- Closes the underside of an outdoor switchgear box, and comes off for service; one person fits it overhead.
- Quantity: 600 a year.
- Datum: middle of the opening, x along the box.
- It goes up inside a skirt whose inner faces lie at x ±446 and y ±107.
- It presses a foam gasket on a 16 mm rim inside that skirt; spacer rings, 9 mm outside, set the gap.
- M6 screws at x 0, ±140, ±280 and ±420 on y ±99, and at (±438, 0).
- It carries a breather with an M12 × 1.5 thread at (−400, 0), held by a nut.
- Rain, dust, −40 to +40 °C.

This is a flat plate, because the rings fix the gap and the foam needs only an even face. Sixteen screws, at most 140 mm apart along the sides, keep it flat, so it has no folds or ribs.

I make it from 2 mm S235, laser-cut with all its holes in one pass and then powder-coated. It weighs 0.89 × 0.212 × 0.002 × 7,850 = 3 kg, which one person can hold up with one hand while starting a screw. A 3 mm plate would weigh 4.4 kg.

The outline is 890 × 212 mm, 1 mm clear of the skirt all round. The screw holes are 6.6 mm. The breather's hole is 12.3 mm and plain, since its nut does the holding.

The part in CadQuery (millimetres):

```python
"""Bottom cover."""

import cadquery as cq

BOX_L = 900
WALL = 3
SKIRT_W = 220
END_T = 4
INNER_X = BOX_L / 2 - END_T
SKIRT_Y = SKIRT_W / 2 - WALL
RIM_W = 16
COVER_T = 2
RIM_SCREWS = [140 * k for k in range(-3, 4)]
COVER_SCREWS = [(x, s * (SKIRT_Y - RIM_W / 2)) for s in (-1, 1) for x in RIM_SCREWS] + [(s * (INNER_X - RIM_W / 2), 0) for s in (-1, 1)]
VENT = (-400, 0)
GLAND_HOLE = 12.3


cover = (
    cq.Workplane("XY")
    .box(2 * INNER_X - 2, 2 * SKIRT_Y - 2, COVER_T, centered=(True, True, False))
    .edges("|Z")
    .fillet(5)
)
cover = (
    cover.faces(">Z")
    .workplane(origin=(0, 0, COVER_T))
    .pushPoints(COVER_SCREWS)
    .hole(6.6)
)
cover = (
    cover.faces(">Z")
    .workplane(origin=(0, 0, COVER_T))
    .pushPoints([VENT])
    .hole(GLAND_HOLE)  # gland hole M12
)

result = cover
```
